A cord shuts the thumb of a prosthetic hand. Two of these parts, one each side of the joint, must open it again.

Sizes are from the axis of the thumb's pin.

- Room for each: a ring-shaped pocket between 8.4 and 11.6 mm diameter, 3.1 mm wide.
- Fixed side: a roof 5.25 mm above the axis, in a slot that reaches 14.5 mm back.
- Moving side: a slit 1 mm high in the thumb, its roof also 5.25 mm from the axis, sloping down at 30° and reaching 8.5 mm forward.
- The thumb turns 60°. It weighs 14 g, with its centre about 28 mm out.
- The pair must lift the open thumb with at least twice its weight's moment, yet cost the grip no more than 25 N mm when shut.
- About 1.1 million strokes, in sweat and rinsing water.
- 400 a year.

The thumb's weight gives 0.14 N x 28 mm = 3.8 N mm, so the pair needs about 8 N mm when open and may give 25 when shut. A torsion spring round the hub fits the ring-shaped room.

I choose 0.5 mm wire on a 10 mm mean diameter, with a little over four turns. Its rate is about 0.08 N mm per degree. Wound by 70° with the thumb open, each gives 5.5 N mm, or 11 for the pair. Shut, at 130°, each gives 10.3, or 21 for the pair.

The stress is then 32 x 10.3 / (π x 0.5³) = 840 MPa, under half of what hard-drawn stainless wire of this size bears. That suits a million strokes; a life test must confirm it.

At 0.55 mm pitch the coil is 2.8 mm long. It winds tighter as the thumb shuts and still clears the hub. The legs are straight, 14 and 8 mm long, and simply bear on their roofs.

The program draws the spring as fitted, with the thumb 28° shut and the coil wound by 70 + 28 = 98°. It must not be coiled to that shape: the pair would then leave the thumb at least 28° short of open. Its free shape, to which it is coiled, has 98° less wrap: 3.9 turns on a 10.7 mm mean diameter. Seen with the rear leg level, the front leg then points forward and 40° up, where the open thumb's slit slopes 30° down.

The part in FreeCAD (millimetres):

```python
"""Thumb spring as fitted, wound by 98° with the thumb 28° shut. This is not its free shape."""

import FreeCAD as App
import Part
from FreeCAD import Vector

THUMB_BEND = 28
COIL_R = 5
COIL_WIRE = 0.5
COIL_PITCH = 0.55
COIL_TURNS = 4
FRONT_LEG = 8
REAR_LEG = 14
LEG_DROP = 30


def coil_wrap(bend):
    return 360 * COIL_TURNS + LEG_DROP + bend


def spring_path(bend):
    """Rear leg, coil round the knuckle and front leg; shutting the digit winds it tighter."""
    height = COIL_PITCH * coil_wrap(bend) / 360
    helix = Part.makeHelix(COIL_PITCH, height, COIL_R)
    helix.Placement = App.Placement(
        Vector(0, -height / 2, 0),
        App.Rotation(Vector(0, 0, 1), Vector(1, 0, 0), Vector(0, 1, 0)),
    )
    coil = helix.Edges[0]
    start, end = coil.valueAt(coil.FirstParameter), coil.valueAt(coil.LastParameter)
    start_dir, end_dir = coil.tangentAt(coil.FirstParameter), coil.tangentAt(coil.LastParameter)
    rear = Part.makeLine(start - start_dir * REAR_LEG, start)
    front = Part.makeLine(end, end + end_dir * FRONT_LEG)
    return Part.Wire([rear, coil, front])


bend = THUMB_BEND

path = spring_path(bend)
rear = path.Edges[0]
profile = Part.Wire(Part.makeCircle(
    COIL_WIRE / 2,
    rear.valueAt(rear.FirstParameter),
    rear.tangentAt(rear.FirstParameter),
))
spring = path.makePipeShell([profile], True, False)

result = spring
Part.show(result)
```
